- Holds the motor, two belt idlers and home switch that drive a printer's sliding bed from below.
- Datum: motor axis x = y = 0; table z = 0.
- Motor: 42.3 mm square, 38 long, shaft upwards. Four M3 holes on a 31 mm square, pilot 22 × 2 mm. The 24 mm shaft must reach z = 78.
- Idlers: upright M8 bolts at x −32, y ±19.85; their stacks start at z = 60.
- Switch: lies on z = 60, centred at (−31.3, −62.7), with two 2.2 mm tapping screws 9.5 mm apart along x.
- Frame: two 7.94 mm threaded rods along x at y −36, z 48.5 and 8.5; the mount clamps on the upper one, with nuts and 16 mm washers. One nut and washer sit left of the mount.
- Right of the mount, the frame's deck starts at x = 19.2, from y −42 to 36 and z 57 to 63. The motor may reach under it.
- Belt pull: up to 45 N either way along y, at z = 66.
- The bed's fittings sweep along y from z = 61 upwards, at x −53 to −32.
- 200 a year.

Idlers and switch all start at z = 60, so I make that one flat face and print the mount upside down on it, in ABS. Clamp and leg then rise from the plate without support.

The plate is 5 mm thick. The motor's face lies at z = 55 and its shaft reaches 79. On the right the plate stops at x = 19.0, short of the motor's own side, to clear the deck. That leaves only 0.2 mm, so file the plate's edge if the two touch.

A single rod can't stop the mount from turning. The belt's 45 N acts 17.5 mm above it, which is 0.79 N·m. A leg 22 mm wide and 7 mm thick therefore stands on the table about 62 mm behind the rod. A backward pull presses it down with 13 N; against a forward pull, the nuts' grip on the 22 mm long clamp must hold.

The switch sits on a narrow arm, thickened to 9 mm so that its screws have 8 mm pilots. Where the arm crosses the rod, a 16.8 mm channel underneath lets the washer and nut pass.

The part in build123d (millimetres):

```python
"""Y motor mount. About the motor's axis: a plate for motor, guide bearings and switch, clamped on the upper base rod, with a leg at the back."""

from math import pi
from build123d import *

RIGHT = (1, 0, 0)
LEFT = (-1, 0, 0)
BACK = (0, 1, 0)
UP = (0, 0, 1)
DOWN = (0, 0, -1)
SIDES = (1, -1)
STANDING = (Align.CENTER, Align.CENTER, Align.MIN)
STUD_HOLE = 8.5
BEARING_D = 22
CLEAR = {3: 3.4, 4: 4.5, 8: 8.4}
PILOT = {2.2: 1.7, 2.9: 2.3}
MOTOR_W = 42.3
MOTOR_HOLES = 31
MOTOR_PILOT_D = 22
MOTOR_OPENING, MOTOR_PLATE_T = MOTOR_PILOT_D + 1, 5
BELT_PITCH = 5.08
BELT_BACK = 0.76
BELT_TIP = 1.52
SWITCH_HOLES = 9.5
SWITCH_TRIP = 8.3
WALL_HALF = 42
BASE_ROD_Y = -33
BASE_ROD_ZS = (48.5, 8.5)
PULLEY_TEETH = 10
PULLEY_R = PULLEY_TEETH * BELT_PITCH / (2 * pi)
Y_MOUNT_TOP, Y_MOTOR_Y, Y_CLAMP_X, Y_CLAMP_BOTTOM = 60, 3, (46, 68), 38
ANCHOR_XS, ANCHOR_YS, ANCHOR_POST_D = (12.5, 33), (-194, 80), 7
ANCHOR_WEB_YS = (-7, 11)
Y_BELT_TEETH = 71
FOLD_R = ANCHOR_POST_D / 2 + BELT_TIP
Y_BELT_X = ANCHOR_XS[0] + FOLD_R
Y_IDLER_R = BEARING_D / 2 + BELT_BACK
Y_IDLER_X, Y_IDLER_Y = Y_BELT_X + Y_IDLER_R, PULLEY_R + Y_IDLER_R
Y_MOTOR_X = Y_IDLER_X + (Y_BELT_TEETH * BELT_PITCH - (ANCHOR_YS[1] - ANCHOR_YS[0]) - (pi - 2) * Y_IDLER_Y) / 2
Y_RANGE = (-35, 115)
Y_SWITCH_AT = (30, ANCHOR_YS[0] + ANCHOR_WEB_YS[1] + Y_RANGE[1] + SWITCH_TRIP, Y_MOUNT_TOP)


def seat(at, axis=UP, turn=0):
    """A place at a point, with its z along axis."""
    return Plane(at, x_dir=BACK if axis[0] else RIGHT, z_dir=axis).location * Rot(0, 0, turn)


def block(xs, ys, zs, mode=Mode.ADD):
    with Locations((min(xs), min(ys), min(zs))):
        Box(*(abs(b - a) for a, b in (xs, ys, zs)), align=Align.MIN, mode=mode)


def boss(at, axis, d, length, mode=Mode.ADD):
    with Locations(seat(at, axis)):
        Cylinder(d / 2, length, align=STANDING, mode=mode)


def bore(at, axis, d, depth, lead_in=0):
    boss(at, axis, d, depth, Mode.SUBTRACT)
    if lead_in:
        taper(at, axis, d + 2 * lead_in, d)


def taper(at, axis, wide, narrow):
    """A 45 degree funnel."""
    with Locations(seat(at, axis)):
        Cone(wide / 2, narrow / 2, (wide - narrow) / 2, align=STANDING, mode=Mode.SUBTRACT)


under, idler_x, switch_x, switch_y = Y_MOUNT_TOP - MOTOR_PLATE_T, Y_IDLER_X - Y_MOTOR_X, Y_SWITCH_AT[0] - Y_MOTOR_X, Y_SWITCH_AT[1] - Y_MOTOR_Y
clamp_xs, edge, rod_y, front = [x - Y_MOTOR_X for x in Y_CLAMP_X], MOTOR_W / 2 + 2, BASE_ROD_Y - Y_MOTOR_Y, -WALL_HALF - Y_MOTOR_Y
with BuildPart() as mount:
    with BuildSketch(Plane.XY.offset(under)):
        with Locations((idler_x - 8, 0)):
            RectangleRounded(MOTOR_HOLES / 2 + 3.5 - idler_x + 8, 2 * edge, 3, align=(Align.MIN, Align.CENTER))
        with Locations((idler_x, Y_IDLER_Y), (idler_x, -Y_IDLER_Y)):
            Circle(10)
        with Locations((switch_x - 1.5, 0)):
            Rectangle(15, -switch_y, align=(Align.CENTER, Align.MAX))
    extrude(amount=MOTOR_PLATE_T)
    block((switch_x - 9, switch_x + 9), (switch_y - 4, switch_y + 4), (Y_MOUNT_TOP - 9, Y_MOUNT_TOP))
    with BuildSketch(Plane.YZ.offset(clamp_xs[0])) as clamp:
        Polygon((front, Y_CLAMP_BOTTOM), (1 - edge, Y_CLAMP_BOTTOM), (1 - edge, Y_MOUNT_TOP), (front, Y_MOUNT_TOP), align=None)
        fillet(clamp.vertices().group_by(Axis.Y)[0], 4)
    extrude(amount=clamp_xs[1] - clamp_xs[0])
    block(clamp_xs, (edge - 1, edge + 6), (0, Y_MOUNT_TOP))
    bore((clamp_xs[0], rod_y, BASE_ROD_ZS[0]), RIGHT, STUD_HOLE, clamp_xs[1] - clamp_xs[0])
    bore((clamp_xs[0], rod_y, BASE_ROD_ZS[0]), LEFT, 16.8, 30)  # lets washer and nut pass
    with Locations((0, 0, Y_MOUNT_TOP)):
        Hole(MOTOR_OPENING / 2, MOTOR_PLATE_T)
        with GridLocations(MOTOR_HOLES, MOTOR_HOLES, 2, 2):
            Hole(CLEAR[3] / 2, MOTOR_PLATE_T)
    for side in SIDES:
        bore((idler_x, side * Y_IDLER_Y, under), UP, CLEAR[8], MOTOR_PLATE_T)
        bore((switch_x + side * SWITCH_HOLES / 2, switch_y, Y_MOUNT_TOP), DOWN, PILOT[2.2], 8)

result = mount.part
```
